Seventy-five small lights form two eyes and a mouth on a toy's face, and each must look like an even patch instead of a bright point. They shine through windows of 2.4 x 1.8 mm in a flat black mask. The windows stand in three fields of 5 x 5, at 4.5 mm pitch across and 2.9 mm up; measured from the middle of the face, the fields are centred at (-15, 9), (15, 9) and (0, -15). The mask is flat within 36 mm of the middle. A curved lens lies in front of it, 1.4 mm away at the middle and only 0.4 mm away at a radius of 32 mm. The part sees no load, only indoor warmth and handling at assembly; 100,000 are needed a year.

The gap of 0.4 mm under the lens rules out a moulded plate. A frosted PET film, 0.2 mm thick and self-adhesive, fits with room to spare and needs no other fixing.

One film covers all three fields, so there is one piece to place instead of three. Its outline is a T: a bar of 53.4 x 16.4 mm over the eyes and a stem 23.4 mm wide over the mouth, 40.4 mm high in all. The edge lies 1.5 mm outside the outermost windows, which leaves a band for the adhesive and for placing error. The farthest corner is under 32 mm from the middle, so the film stays on the flat.

It is cut with a steel-rule die. All corners are rounded by 2 mm, which suits a bent rule and gives no sharp tip to lift.

CAD program (FreeCAD, mm):

```python
"""Diffuser."""

import FreeCAD as App
import Part
from FreeCAD import Vector

FILM_THICK = 0.2
FILM_CORNER = 2
DOT_FIELDS = [(-15, 9), (15, 9), (0, -15)]
DOT_PITCH = (4.5, 2.9)
DOT_SIZE = (2.4, 1.8)


def diffuser_outline():
    (wide, eyes), (_, mouth) = DOT_FIELDS[1:]
    x, y = (2 * pitch + size / 2 + 1.5 for pitch, size in zip(DOT_PITCH, DOT_SIZE))
    half = [(x, mouth - y), (x, eyes - y), (wide + x, eyes - y), (wide + x, eyes + y)]
    return half + [(-u, v) for u, v in half[::-1]]


points = [Vector(u, v, 0) for u, v in diffuser_outline()]
outline = Part.Face(Part.makePolygon(points + points[:1]))
part = outline.extrude(Vector(0, 0, FILM_THICK))
corners = [e for e in part.Edges if e.BoundBox.ZLength > FILM_THICK / 2]
part = part.makeFillet(FILM_CORNER, corners)

result = part
Part.show(result)
```
